We need the leg that holds up the rear right corner of the robot's electronics deck. Take the rear screw in the chassis rail as datum; x forward, y outward, z up from the rail's top, in mm.

The rail takes M5 screws at x 0 and 155, y 0. The deck's underside is at z 79, and M5 screws come down through it at x 0 and 55, y 34. Nobody can reach under the deck with a spanner. Electronics on the deck cover it from x 73 forward, so no screw can go there.

Inboard, motors stand at y −14. Outboard, the deck's turned-down edge is at y 66. A push on the camera head loads the leg with up to 210 N, up or down, and a small share along x. It gets wet. 60 a year.

Rail and deck screws are 34 mm apart sideways, so the leg is a Z: foot inward, web upright, head outward. I set the web about halfway, 16.5 mm from the foot screws and 17.5 from the head's. That keeps both levers short. The head is the weaker: 210 N × 17.5 mm over 95 mm of 3 mm sheet is about 26 MPa.

The foot is 195 mm long, to take both rail screws with 20 mm beyond each. The head is only 95, because electronics cover the deck further forward. The web tapers between them, and its length stiffens the deck against pushes along x.

The head has 6.4 mm holes for self-clinching M5 nuts, since no spanner gets in there. The foot has plain 5.5 mm holes.

Laser-cut and bent 5052-H32 makes it from one blank with two bends, without a tool or a weld.

CAD program (CadQuery, mm):

```python
"""Right tail leg. Here x runs forward from its rear edge, 20 behind the rear rail screw; y is up from the rail's top; z is outward from the web's inboard face, 15 outboard of the rail screws."""

import cadquery as cq

CLEAR = {2: 2.4, 3: 3.4, 4: 4.5, 5: 5.5, 6: 6.6, 8: 8.5}
CLINCH_D = 6.4  # hole for an M5 self-clinching nut
FRAME_Y = 126
FRAME_TOP = 272
RAIL = 25
RAIL_TOP = FRAME_TOP + RAIL
DECK_Z = 376
LEG_T = 3
LEG_FLANGE = 24
LEG_H = DECK_Z - RAIL_TOP
LEG_FOOT_Y = 108
LEG_HEAD_Y = 142
TAIL_LEG_FOOT = 195
TAIL_LEG_HEAD = 95
TAIL_LEG_SCREWS = 20

low, high, web_y = 2 * LEG_T, LEG_H - 2 * LEG_T, FRAME_Y - LEG_T
foot_end = -LEG_T - LEG_FLANGE
head_end = 2 * LEG_T + LEG_FLANGE

# Z-shaped section; the inner bend radius is the thickness
section = (
    cq.Workplane("YZ")
    .moveTo(0, foot_end)
    .lineTo(LEG_T, foot_end)
    .lineTo(LEG_T, -LEG_T)
    .tangentArcPoint((low, 0), relative=False)
    .lineTo(high, 0)
    .tangentArcPoint((LEG_H, 2 * LEG_T), relative=False)
    .lineTo(LEG_H, head_end)
    .lineTo(LEG_H - LEG_T, head_end)
    .lineTo(LEG_H - LEG_T, 2 * LEG_T)
    .tangentArcPoint((high, LEG_T), relative=False)
    .lineTo(low, LEG_T)
    .tangentArcPoint((0, -LEG_T), relative=False)
    .close()
    .extrude(TAIL_LEG_FOOT)
)

# Side outline, from the wide foot to the narrower head
outline = (
    cq.Workplane("XY", origin=(0, 0, foot_end))
    .polyline([
        (0, 0),
        (TAIL_LEG_FOOT, 0),
        (TAIL_LEG_FOOT, low + 10),
        (TAIL_LEG_HEAD, high - 10),
        (TAIL_LEG_HEAD, LEG_H),
        (0, LEG_H),
    ])
    .close()
    .extrude(head_end - foot_end)
)

foot_holes = (
    cq.Workplane("XZ")
    .pushPoints([(x, LEG_FOOT_Y - web_y) for x in (TAIL_LEG_SCREWS, TAIL_LEG_FOOT - TAIL_LEG_SCREWS)])
    .circle(CLEAR[5] / 2)
    .extrude(-LEG_T)
)
head_holes = (
    cq.Workplane("XZ", origin=(0, LEG_H, 0))
    .pushPoints([(x, LEG_HEAD_Y - web_y) for x in (TAIL_LEG_SCREWS, TAIL_LEG_HEAD - TAIL_LEG_SCREWS)])
    .circle(CLINCH_D / 2)
    .extrude(LEG_T)
)

result = section.intersect(outline).cut(foot_holes).cut(head_holes)
```
